- Job: ties the two side rails of a dinosaur figure's floor frame together and helps to carry its feet.
- Neighbours: the rails are steel box tube 80 high, 40 wide, wall 3. They lie parallel on the floor with their flat inner faces 560 mm apart, and this part runs square between them.
- A steel foot plate is fixed to it near one end, on top of one piece and beside the other. This needs a flat top level with the rails' top, and a flat upright side.
- Load: up to 2 kN down from one foot, as far as 100 mm from a rail.
- Outdoors, on a damp floor.
- 60 a year.

The rails settle the height: the top must be level at 80 mm and the underside must rest on the same floor. I take the rails' own 80 x 40 x 3 box in mild steel, so it comes from the same stock as the rails.

Strength is no issue. As a simple beam over 560 mm, 2 kN at 100 mm from the end gives 164 N m. On a section modulus of about 13,500 mm³ that is 12 MPa. A lower tube would carry it too, but would leave a step at the foot plates.

Both ends are sawn square at 560 mm, to butt on the rails' flat faces and be welded all round. The rails' edges are rounded at 4 mm, so along the top and the underside the weld fills a groove up to 4 mm wide. It is ground flush there, for the foot plate and the floor. The weld also shuts the tube against rain. Outside, black paint on the welded frame keeps the damp off the steel. There are no holes, so it can go in either way round.

The part in CadQuery (millimetres):

```python
"""Base cross member. It lies along X with its middle at the origin: the floor is at z = -40, the top at z = 40."""

import cadquery as cq

BASE_WIDTH = 640
BASE_HEIGHT = 80
BOX_WIDTH, BOX_WALL, BOX_CORNER = 40, 3, 4
RAIL_Y = (BASE_WIDTH - BOX_WIDTH) / 2
INNER_Y = RAIL_Y - BOX_WIDTH / 2
length = 2 * INNER_Y

bore = (
    cq.Workplane("YZ")
    .box(BOX_WIDTH - 2 * BOX_WALL, BASE_HEIGHT - 2 * BOX_WALL, length)
    .edges("|X")
    .fillet(BOX_CORNER - BOX_WALL)
)

result = (
    cq.Workplane("YZ")
    .box(BOX_WIDTH, BASE_HEIGHT, length)
    .edges("|X")
    .fillet(BOX_CORNER)
    .cut(bore)
)
```
